When a robot vacuum stops, or its bin is carried to the waste, dirt must not fall back out of the inlet. This part lets air and dirt in and closes by itself.

- It works against the inside of the bin's front wall, which leans 20 degrees, its lower edge farther into the bin.
- Measured on the wall from the inlet's centre, the opening is 59.7 mm wide and 12.4 mm high.
- The wall is flat for 14 mm above that centre and 13 mm below it, and over 100 mm wide.
- The fan gives at most 1,400 Pa with the inlet blocked; opening should take less than a tenth of that.
- It must swing about 50 degrees inward.
- Grit, hair and rinsing with water.
- One per bin, 100,000 a year.

A sheet that bends along its top edge needs no hinge for hair to wrap round. EPDM takes water and repeated bending, and a plain rectangle is die cut from sheet.

Thickness decides how easily it opens. At 0.5 mm, with a modulus of about 5 MPa and 15 mm hanging free, bending the tip by 50 degrees takes roughly 80 Pa. At 1 mm it would be eight times stiffer and use up nearly half the suction.

It measures 64 x 18 mm, with corners of 1 mm radius, and sits with its centre 0.3 mm above the inlet's. That leaves a 3 mm band above the opening to fix it by, and laps of 2 mm at the sides and below. The leaning wall lets the flap's own weight lay it shut. The seal is light: it holds back dust and fluff, not a bin that is shaken hard.

CAD program (build123d, mm):

```python
"""Inlet flap."""

import math
from build123d import *

INLET_Y = 30


def cos(angle):
    return math.cos(math.radians(angle))


def tan(angle):
    return math.tan(math.radians(angle))


def rect(x0, x1, y0, y1, r=0):
    return [(x0, y0, r), (x1, y0, r), (x1, y1, r), (x0, y1, r)]


def outline(corners, inset=0.0, taper=0.0):
    """A face through corners (x, y) or (x, y, radius), moved inward by inset. A radius that a further taper would use up stays sharp."""
    points = [Vector(c[0], c[1]) for c in corners]
    hand = math.copysign(1, sum(a.cross(b).Z for a, b in zip(points, points[1:] + points[:1])))
    runs = []
    for k, point in enumerate(points):
        u, v = (point - points[k - 1]).normalized(), (points[(k + 1) % len(points)] - point).normalized()
        normals = [Vector(-w.Y, w.X) * hand for w in (u, v)]
        point += (normals[0] + normals[1]) * (inset / (1 + u.dot(v)))
        bend, convex, r = u.get_angle(v), math.copysign(1, u.cross(v).Z * hand), (*corners[k], 0)[2]
        if not r or min(r - inset * convex, r - (inset + taper) * convex) < 0.05:
            runs.append([point])
            continue
        r -= inset * convex
        runs.append([point - u * r * tan(bend / 2), point + (v - u).normalized() * r * (1 / cos(bend / 2) - 1), point + v * r * tan(bend / 2)])
    edges = []
    for run, following in zip(runs, runs[1:] + runs[:1]):
        edges += [Edge.make_three_point_arc(*run)] if len(run) == 3 else []
        edges.append(Edge.make_line(run[-1], following[0]))
    return Face(Wire(edges))


def centred(width, height, r=1):
    return rect(-width / 2, width / 2, -height / 2, height / 2, r)


thickness = 0.5
corners = centred(2 * INLET_Y + 4, 18)
hole = None

with BuildPart() as piece:
    with BuildSketch():
        add(outline(corners))
        if hole:
            add(outline(hole), mode=Mode.SUBTRACT)
    extrude(amount=thickness)

result = piece.part
```
